- Front of a battery drawer in a mobile robot: closes the opening and pulls the 22 kg battery out.
- Datum: middle line and floor.
- Opening in the panel behind: ±80 mm, from 43 to 222 mm high. Panel threads: M5 at ±93 mm, heights 135 and 215.
- Battery: four M8 spacers end at the panel's face, at ±58 mm, heights 65 and 195.
- Room: covers leave ±106 mm; below 112 mm, cover feet leave only ±88 mm. Top free to 245 mm, bottom not under 35.
- To carry: isolator (22 mm thread, 52 mm face), bow handle with M5 threads at 96 mm centres, safety scanner with M4 ears 60 mm apart, a flange 18 mm high, a head 30 mm below it and a 5 mm lead out of the middle of the flange's back.
- Pull: about 200 N to free the plug.
- Splash water. 40 a year.

A flat plate is enough, as its eight screws to panel and battery stiffen it once it is on. I laser-cut it from 2 mm DC01 and powder-coat it black.

The room gives it a stepped outline: 172 mm wide up to 116 mm, then 204 mm wide up to 232. It clears the feet by 2 mm and the covers by 4, and still laps the opening by 6 mm or more all round.

The handle lies across at 216 mm, close to the battery's upper screws at 195, so the 200 N pull goes into the battery with little bending of the plate. Below it comes the scanner at 171 mm, whose head hangs down to 132. The isolator sits at 90 mm with its face ending at 116, so a hand can turn it without touching the scanner.

The scanner's screws go into M4 clinch nuts, since 2 mm of steel is thin for a thread. Everything else passes through clearance holes.

Metal on metal, the door wouldn't keep splash water out: what seeps in at the top could drip onto the isolator's terminals. So its back gets a strip of closed-cell foam, 5 mm wide and 1.5 mm thick, all round on the 6 mm of lap next to the opening, and a 1 mm washer stuck behind each of the four M5 door screws, so that the strip is squeezed by a third. The door thus sits 1 mm off the panel. A 1 mm washer stuck behind each of the four M8 battery screws fills the same gap at the spacers, so the battery stays where it is, with its plug fully in. The hole for the scanner's lead also lies above the isolator, so I bed the scanner's flange in silicone round it.

The model, in OpenSCAD:

```openscad
// Battery door. y runs from the middle line, z up from the floor, x from the robot's middle.
// Drawn with its outer face toward -x; for the robot's front it is turned half round about z.
// It passes between the covers and, lower down, between their feet.

$fn = 96;

CLEAR_5 = 5.5;
CLEAR_8 = 9;

function four(x, y, about = [0, 0]) = [for (j = [-1, 1], i = [-1, 1]) about + [i * x, j * y]];
function moved(points, by) = [for (p = points) p + by];

FRONT_SCANNER_Z = 171;
SCANNER_EARS = [[-30, 0], [30, 0]];
SCANNER_HOLE = 12;
FOOT_Y = 88;
WALL = 5;
FRAME_X = 420;
CLINCH_HOLE_4 = 5.45;
BAY_X = FRAME_X + WALL;
BAY_T = 2;
BAY_FACE = BAY_X + BAY_T;
GASKET_SET = 1;  // the foam strip on the door's back, 1.5 thick, is squeezed to this by washers behind the screws; strip and washers are left off
BATTERY_SCREWS = four(58, 65, [0, 130]);
DOOR_Y = 102;
DOOR_Z = [37, 116, 232];  // low, step, top
DOOR_SCREWS = four(93, 40, [0, 175]);
DOOR_HANDLE_AT = [0, 216];
ISOLATOR_AT = [0, 90];
BUTTON_HOLE = 22.5;
HANDLE_PITCH = 96;

door_handle_screws = moved([[-HANDLE_PITCH / 2, 0], [HANDLE_PITCH / 2, 0]], DOOR_HANDLE_AT);

back = -BAY_FACE - GASKET_SET;
face = back - BAY_T;
low = DOOR_Z[0];
step = DOOR_Z[1];
top = DOOR_Z[2];
low_y = FOOT_Y - 2;

low_r = 4;
step_r = 3;
wide_r = 4;
top_r = 6;
eps = 1;

module holes(points, d) {
    for (p = points) translate(p) circle(d = d);
}

// The door's outline, drawn in y and z.
module outline() {
    // between the covers
    hull() for (i = [-1, 1]) {
        translate([i * (DOOR_Y - wide_r), step + wide_r]) circle(wide_r);
        translate([i * (DOOR_Y - top_r), top - top_r]) circle(top_r);
    }
    // between their feet
    hull() {
        for (i = [-1, 1]) translate([i * (low_y - low_r), low + low_r]) circle(low_r);
        translate([-low_y, step]) square([2 * low_y, eps]);
    }
    // inner corners at the step
    for (i = [0, 1]) mirror([i, 0]) difference() {
        translate([low_y - eps, step - step_r]) square(step_r + eps);
        translate([low_y + step_r, step - step_r]) circle(step_r);
    }
}

module door() {
    translate([face, 0, 0]) rotate([90, 0, 90]) linear_extrude(BAY_T) difference() {
        outline();
        holes(concat(DOOR_SCREWS, door_handle_screws), CLEAR_5);
        holes(BATTERY_SCREWS, CLEAR_8);
        holes([ISOLATOR_AT], BUTTON_HOLE);
        holes([[0, FRONT_SCANNER_Z]], SCANNER_HOLE);
        holes(moved(SCANNER_EARS, [0, FRONT_SCANNER_Z]), CLINCH_HOLE_4);
    }
}

door();
```
